Two steel jaws slide in an open channel across the front of a gripper's head. This part shuts the channel and is the jaws' fourth guide face.
- Datum: centre of the head's front face, 50 × 30 mm.
- The channel is 14 mm wide, runs the full 50 mm, and is 15 mm deep. The jaws need exactly 14 mm of that depth.
- Each jaw may press forward with about 60 N while it slides.
- Four M3 × 40 pan-head screws at (±19.5, ±11) pass through and clamp the whole body, about 1,000 N each. Their heads are 6 mm wide and must seat 2 to 3 mm ahead of the datum to fill their threads.
- Fine glass dust; greased once for life.
- Yearly need: 400.

The channel is 1 mm deeper than the jaws need, so the cover has a tongue 1 mm high. It is 13.9 mm wide, which leaves 0.05 mm a side in the channel. Tongue and joint face are milled in one holding, because the step between them sets the jaws' play.

6061-T6 with hard anodising gives the sliding steel a hard face at low weight.

The plate is 4 mm thick. Screws seated on top of it would lose thread, so four notches, 7 mm wide and 1.6 mm deep, lower the heads to 2.4 mm above the joint. The notches run out to the edge, where a cutter can enter from the side. The screw holes are 3.3 mm, and the tongue's long edges are chamfered 0.3 mm to lead it into the channel.

The part in OpenSCAD (millimetres):

```openscad
// Cover. Its tongue enters the channel and is the jaws' fourth guide face.

$fn = 96;
eps = 0.01;

BODY_W = 50;
BODY_T = 30;
BODY_EDGE = 0.5;
LEAD_IN = 0.3;
BLOCK_L = 38;
CAP_T = 1.5;
HEAD_L = 28.5;
COVER_T = 4;
HEAD_AT = BLOCK_L + CAP_T;
COVER_AT = HEAD_AT + HEAD_L;
SCREWS = [for (s = [[1, 1], [-1, 1], [-1, -1], [1, -1]]) [s[0] * 19.5, s[1] * 11]];
SCREW_CLEAR = 3.3;
JAW_H = 14;
JAW_T = 14;
JAW_AT = 53;
TONGUE_W = JAW_H - 0.1;
TONGUE_H = COVER_AT - JAW_AT - JAW_T;
NOTCH_W = 7;  // for the screw heads
NOTCH_DEPTH = 1.6;

module body_outline() {
    hull() {
        square([BODY_W, BODY_T - 2 * BODY_EDGE], center = true);
        square([BODY_W - 2 * BODY_EDGE, BODY_T], center = true);
    }
}

module plate() {
    hull() {
        linear_extrude(COVER_T - LEAD_IN) body_outline();
        linear_extrude(COVER_T) offset(delta = -LEAD_IN) body_outline();
    }
}

module tongue() {
    rotate([90, 0, 90])
        linear_extrude(BODY_W, center = true)
            polygon([
                [-TONGUE_W / 2 + LEAD_IN, -TONGUE_H],
                [TONGUE_W / 2 - LEAD_IN, -TONGUE_H],
                [TONGUE_W / 2, -TONGUE_H + LEAD_IN],
                [TONGUE_W / 2, COVER_T / 4],
                [-TONGUE_W / 2, COVER_T / 4],
                [-TONGUE_W / 2, -TONGUE_H + LEAD_IN]
            ]);
}

module notch(side) {
    translate([0, 0, COVER_T - NOTCH_DEPTH])
        linear_extrude(NOTCH_DEPTH + eps)
            hull()
                for (y = [0, side * NOTCH_W])
                    translate([0, y]) circle(d = NOTCH_W);
}

difference() {
    union() {
        plate();
        tongue();
    }
    for (p = SCREWS)
        translate(p) {
            notch(sign(p[1]));
            translate([0, 0, -TONGUE_H - eps])
                cylinder(h = TONGUE_H + COVER_T + 2 * eps, d = SCREW_CLEAR);
        }
}
```
